A mower's flail rotor is a tube closed by a disc at each end. At the undriven end a short shaft must carry it in its bearing. Distances in mm along the axis, outward from the machine's middle.

Interfaces:
- end disc, 10 thick, from 370 to 380, with a 35.2 bore;
- bearing 30 × 62 × 20 from 436 to 456, pressed on; its inner ring is 38.6 outside;
- a standard shaft circlip, 30 × 1.5, holds the bearing from outside;
- the housing narrows to 43 between 384 and 400;
- the housing's cover lies at 469, and the rotor may shift 3 toward it.

The shaft turns at 2,880 rpm. If a flail pair breaks off nearby, 4 kN pulls at the bearing and turns with the rotor. 150 a year.

The stub is welded into the disc, so I take S355, which welds without preheating, over a harder shaft steel. It is turned and grooved first; the bearing seat is ground between centres once the rotor is welded, which trues it to the other end. A plain end face would give the grinder's centre no seat, so the outer one has a 60° centre hole, 4 mm with an 8.5 mm mouth and 8 mm deep, drilled when the stub is turned. The driven end's stub needs a centre too: I ask its designer for a 60° cone, 15 mm wide, at the mouth of its M10 thread.

A 35 mm spigot locates it in the disc, and a 40 mm body shoulders against the disc's face. That body leaves 1.5 mm all round in the housing's throat. The weld must lie on the disc's inner face, round the 8 mm of spigot that stands through it, and be laid before the disc goes into the tube. At full shift the disc's outer face comes within 1 mm of the housing, and even a 3 mm fillet there would rub. The bearing's middle stands 76 mm out from the disc's inner face, so at the weld the spigot sees up to 4,000 × 76 / 4,209 = 72 MPa. As that pull turns with the shaft, it is a steady stress and not a reversing one.

Before the seat the body steps down to 37 mm, a full shoulder for the inner ring that stays clear of the seal. The seat is 30.01 mm for a light press. The circlip groove follows at 456, and the end at 461 keeps 5 mm from the cover at full shift.

CAD program (CadQuery, mm):

```python
"""Left stub."""

import cadquery as cq

B2206 = (30, 62, 20)
SHAFT_CLIP = {20: (19, 1.3, 1.2), 30: (28.6, 1.6, 1.5)}  # DIN 471: groove, its width, ring
SEAT_OVER = 0.01
LEAD = 0.5  # lead-in chamfer
CENTRE_D, CENTRE_MOUTH, CENTRE_DEEP = 4, 8.5, 8  # 60 degree centre hole
DISC_T = 10
DISC_Y = 370
STUB_D = 40
STUB_SPIGOT = 35
ROTOR_SEAT = 436


def steps(*rows):
    """A turned outline from rows (diameter, from z, to z)."""
    return [(d / 2, z) for d, *ends in rows for z in ends]


def clip_land(d, behind, end):
    """Rows of a shaft's seat that takes a circlip at behind, and runs on to end."""
    groove, slot, _ = SHAFT_CLIP[d]
    return [(d + SEAT_OVER, behind), (groove, behind, behind + slot), (d + SEAT_OVER, behind + slot, end)]


PULLEY_START = ROTOR_SEAT + B2206[2]

d, neck = B2206[0], ROTOR_SEAT - 6
start, end = DISC_Y - 8, PULLEY_START + 5
rows = [
    (STUB_SPIGOT, start, DISC_Y + DISC_T),
    (STUB_D, DISC_Y + DISC_T, neck),
    (STUB_SPIGOT + 2, neck, ROTOR_SEAT),
    (d + SEAT_OVER, ROTOR_SEAT),
    *clip_land(d, PULLEY_START, end),
]

stub = (
    cq.Workplane("XZ")
    .polyline([(0, start), *steps(*rows), (0, end)])
    .close()
    .revolve(360, (0, 0, 0), (0, 1, 0))
)
stub = stub.faces("<Z or >Z").edges().chamfer(LEAD)
stub = stub.edges("%CIRCLE").edges(cq.selectors.RadiusNthSelector(-1)).edges(">Z").chamfer(LEAD)

# the seat is ground on this centre, once the rotor is welded
stub = stub.faces(">Z").workplane(origin=(0, 0, end)).cskHole(CENTRE_D, CENTRE_MOUTH, 60, depth=CENTRE_DEEP)

result = stub
```
